- Joins a servo crank to a drone's folding leg. With the leg down, it must also lock the leg to a fixed pin.
- Datum: axis of the leg's pin, 5.96 mm across; x towards the crank pin with the leg down.
- Crank pin: 5 mm, at (38, 0). It moves the leg, but must carry no landing load.
- Fixed lock pin: 7.85 mm, at (46.6, −3.5). As the leg comes down, the pin approaches from −97.5°.
- Landing load: 1.5 kN pull between leg pin and lock pin.
- Both moving pins leave 4 mm of width for this part.
- It slides on the pins at each take-off and landing, in dust, without grease.
- 400 a year.

One flat plate can be both link and hook. It is 3 mm thick, with 0.5 mm free on each side.

The leg pin runs in a close eye, reamed to 6.03 mm, which anodising closes to about 6 mm. The crank pin gets a slot, 6.3 mm along the link and 5.2 mm across, so it floats 0.65 mm each way and the landing pull passes it by.

The hook is an 8 mm fork, open towards the approaching pin. Its flanks are parallel for 1 mm and then flare by 27° a side to catch the pin. The pull acts 9.7 mm off the middle of the 11.4 mm deep section above the fork: 1.7 × 1,500 × 9.7 / 65 + 1,500 / 34 = about 425 MPa at the fork's inner edge. The 1.7 is for the section's tight curve, 4 mm in radius inside. That calls for 7075, with a yield near 500 MPa and so about 15% in hand, and for the link's broad head.

The outline and slot are laser-cut, the eye reamed and the fork milled. Hard anodising gives the dry running faces.

The part in build123d (millimetres):

```python
"""Retract link."""

import math
from build123d import *

def sin(degrees):
    return math.sin(math.radians(degrees))


def cos(degrees):
    return math.cos(math.radians(degrees))


def polar(radius, bearing, centre=(0, 0)):
    return (centre[0] + radius * cos(bearing), centre[1] + radius * sin(bearing))


UP = (Align.CENTER, Align.CENTER, Align.MIN)
LINK = 38
LINK_T = 3
LINK_W = 10
HORN_PIN_D = 6
EYE_D = HORN_PIN_D + 0.03  # the eye is reamed over by what anodising adds
CRANK_SLOT = (6.3, 5.2)
FORK_AT, FORK_W, FORK_BEARING = (LINK + 8.6, -3.5), 8, -97.5


def belt(*wheels):
    """The face inside a belt laid anticlockwise round wheels (x, y, radius); it passes inside those of negative radius."""
    turns = [math.degrees(math.atan2(b[1] - a[1], b[0] - a[0]) - math.acos((a[2] - b[2]) / math.dist(a[:2], b[:2]))) for a, b in zip(wheels, wheels[1:] + wheels[:1])]
    with BuildSketch() as sketch:
        with BuildLine():
            for k, (a, b) in enumerate(zip(wheels, wheels[1:] + wheels[:1])):
                wrap = (turns[k] - turns[k - 1]) % 360 - 360 * (a[2] < 0)
                ThreePointArc(*(polar(a[2], turns[k - 1] + wrap * share, a) for share in (0, 0.5, 1)))
                Line(polar(a[2], turns[k], a), polar(b[2], turns[k], b))
        make_face()
    return sketch.sketch


def plate(sketch, thickness, holes):
    """A flat piece on z = 0 with holes {diameter: places}."""
    with BuildPart() as part:
        extrude(sketch, thickness, dir=(0, 0, 1))
        for diameter, places in holes.items():
            with Locations(*places):
                Cylinder(diameter / 2, thickness, align=UP, mode=Mode.SUBTRACT)
    return part.part


LINK_EYES = [(0, 0), (LINK, 0)]


def link_sketch():
    with BuildSketch() as sketch:
        add(belt((0, 0, LINK_W / 2), (LINK, -1.4 - LINK_W, -LINK_W / 2), (LINK + 16.5, -5.5, 3), (LINK + 10, 3, 9)))
        with Locations(LINK_EYES[1]):
            SlotOverall(*CRANK_SLOT, mode=Mode.SUBTRACT)
    return sketch.sketch


def fork_sketch():
    """Parallel flanks for 1 mm, then a mouth that flares by 27 degrees a side."""
    half = FORK_W / 2
    wheels = [(0, 0, half), (1, -half - 2, -2), (8, -half, 3), (8, half, 3), (1, half + 2, -2)]
    return belt(*((*polar(aside, FORK_BEARING + 90, polar(out, FORK_BEARING, FORK_AT)), radius) for out, aside, radius in wheels))


with BuildPart() as part:
    add(plate(link_sketch(), LINK_T, {EYE_D: LINK_EYES[:1]}))
    extrude(fork_sketch(), LINK_T, dir=(0, 0, 1), mode=Mode.SUBTRACT)

result = part.part
```
